Please design the right front leg of a child's folding chalkboard easel, 20,000 a year, for indoor use.

Datum: the apex, on the frame's front face. "Down" follows the middle line, "out" is square to it.

- The leg splays 14.5° and meets its mirror image at the apex.
- The frame leans 18°; its front face reaches the floor 1,100 mm down.
- The board is fixed to the front, 105 to 505 mm down; its pins reach 11 mm in.
- An M5 pivot bolt runs straight out, 88 mm down and 10 mm behind the front. A 12 mm spacer ends 25 mm out; a 10 mm washer seats 45 mm out, under an 8 mm socket.
- A 5 mm wire brace turns 290 mm down, at the same depth. Its end reaches 96 mm out, give or take 1 mm, and must stay captive.
- A 30 mm wide prop swings on the middle line, from 66 mm down.

Worst loads: 155 N from the wire, 140 N from the bolt.

The leg is long, straight and lightly loaded, so I make it from a planed pine batten, 30 x 20 mm, grain lengthwise. It is crosscut, routed at the ends, bored and dipped in paint. The bolt and the wire then lie in the middle of its thickness.

Both cross the leg at a slant. The bolt's 5.2 mm hole therefore gets a flat 13 mm seat on each side, square to the bolt, with 20 mm of wood between them. The outer seat also lets the socket in.

The brace gets a 5.5 mm blind hole with its floor 97 mm out. That leaves 1 mm of end play and about 7 mm of wood behind, so the wire can't escape. Over 22 mm of wire, 155 N is 155 / (22 x 5) = 1.4 MPa on average.

I take 1 mm off the inner top corner so that the two tips meet on a flat, not on a bare corner. The foot is cut to the floor's plane. Long edges are eased at 2 mm, the exposed end corners at 3 mm.

CAD program (CadQuery, mm):

```python
"""Right leg. Origin at the inner top corner of the front face; the leg runs down -y."""

from math import cos, radians, sin, tan
import cadquery as cq

HEIGHT = 1100  # apex to feet, along the front of the frame
SPLAY = 14.5  # each front leg, from the middle line
LEAN = 18  # frame, from upright
LEG_W = 30
LEG_T = 20  # front legs, front to back
LEG_EDGE_R = 2  # eased long edges
LEG_CORNER_R = 3
APEX_TRIM = 1  # off each inner top corner, so that the tips meet on a flat
PIVOT_DROP = 88  # below the apex
BOLT_HOLE_D = 5.2
SPACER_L = 10
SEAT_D = 13  # counterbores on both sides of each front leg; takes an 8 mm socket
GRIP = 90  # between the washers' seats
BRACE_DROP = 290  # its hinge, below the apex
BRACE_W = 192
BRACE_HOLE_D, BRACE_END_PLAY = 5.5, 1  # blind holes, which keep it captive; the play at each end takes up the bent wire's scatter
splay = radians(SPLAY)
lean = radians(LEAN)
SEAT_X = LEG_W / 2 + SPACER_L
BRACE_FLOOR_X = BRACE_W / 2 + BRACE_END_PLAY
FRONT_L = HEIGHT / cos(splay)
FRAME = cq.Location(
    cq.Plane(
        origin=(0, HEIGHT * sin(lean), HEIGHT * cos(lean)),
        xDir=(1, 0, 0),
        normal=(0, -cos(lean), sin(lean)),
    )
)
RIGHT = FRAME * cq.Location((-APEX_TRIM, 0, 0), (0, 0, 1), SPLAY)


def across(x, drop):
    """In the right leg's axes: a plane x from the frame's middle line and so far below the apex, facing outward."""
    return cq.Workplane(cq.Plane(RIGHT.inverse * FRAME * cq.Location((x, -drop, -LEG_T / 2), (0, 1, 0), 90)))


LEG_HEAD = [(0, -APEX_TRIM / sin(splay)), (APEX_TRIM * cos(splay), -APEX_TRIM * sin(splay)), (LEG_W, -LEG_W * tan(splay))]
LEG_FOOT = [(LEG_W, -FRONT_L - LEG_W * tan(splay)), (0, -FRONT_L)]

face = (
    cq.Workplane("XY")
    .polyline(LEG_HEAD + LEG_FOOT)
    .close()
    .extrude(-LEG_T)
    .edges("|Z")
    .filter(lambda e: e.Center().x > LEG_W / 2 or e.Center().y < -HEIGHT / 2)  # all but the trimmed tip
    .fillet(LEG_CORNER_R)
)
above_floor = cq.Workplane(cq.Plane(RIGHT.inverse)).rect(2 * HEIGHT, 2 * HEIGHT).extrude(2 * HEIGHT)

leg = (
    cq.Workplane("XY", origin=(0, -FRONT_L - LEG_W, -LEG_T))
    .box(LEG_W, FRONT_L + LEG_W, LEG_T, centered=False)
    .edges("|Y")
    .fillet(LEG_EDGE_R)
    .intersect(face)
    .intersect(above_floor)  # the foot stands flat on the floor
)
# seat for the spacer
leg = leg.cut(across(SEAT_X, PIVOT_DROP).circle(SEAT_D / 2).extrude(-LEG_W))
# bolt, with its head or nut sunk
leg = leg.copyWorkplane(across(GRIP / 2 + LEG_W, PIVOT_DROP)).cboreHole(BOLT_HOLE_D, SEAT_D, LEG_W)
# hinge of the brace
leg = leg.cut(across(BRACE_FLOOR_X, BRACE_DROP).circle(BRACE_HOLE_D / 2).extrude(-LEG_W))

result = leg
```
